Near the top of a floor lamp's sliding rod, this part supports the plate that holds the shade's frame. It is also the stop that ends the rod's downward travel.

- Datum: the shoulder near the rod's top, where the 11.1 mm diameter steps down to a 1/8 IP thread (10.3 mm, 27 threads an inch). The thread ends 24.5 mm above the shoulder.
- The plate lies on top of this part: 1.9 mm thick, 32 x 20 mm, with a 10.5 mm hole.
- A lamp socket screws down on the plate and needs at least 8 mm of the rod's thread.
- At the bottom of the travel this part lands on a flat nut, 27 mm across with a 12 mm bore.
- Load: the head's 12 N, and a 50 N push when a bulb is changed.
- Dark bronze, indoors; 10,000 a year.

Two faces do the work. The foot has to bridge the nut's 12 mm bore, so it is 14 mm across; after a 0.4 mm chamfer, a flat ring 0.6 mm wide lands on the nut. The top is 20 mm across, as wide as the plate, so the plate is backed over nearly its full width.

Between them the outside widens in a plain cone, from 3 mm above the foot to 3 mm below the top.

Height comes out of the thread: 24.5 − 1.9 − 14 = 8.6 mm is left for the socket, so 14 mm is close to the most it can be. The part is tapped 1/8 IP right through and screws down to the rod's shoulder, and the socket then clamps plate and part together.

It is turned from free-cutting brass C360 bar, faced in a second chucking and tapped in a jig.

CAD program (OpenSCAD, mm):

```openscad
// Neck.

$fn = 96;

PIPE_D = 10.3;
EDGE = 0.4;
NECK_H = 14;
NECK_FOOT = 14;
NECK_TOP = 20;
NECK_BAND = 3;

module neck() {
    rotate_extrude()
        polygon([
            [PIPE_D / 2, 0],
            [NECK_FOOT / 2 - EDGE, 0],
            [NECK_FOOT / 2, EDGE],
            [NECK_FOOT / 2, NECK_BAND],
            [NECK_TOP / 2, NECK_H - NECK_BAND],
            [NECK_TOP / 2, NECK_H - EDGE],
            [NECK_TOP / 2 - EDGE, NECK_H],
            [PIPE_D / 2, NECK_H],
        ]);
}

neck();
```
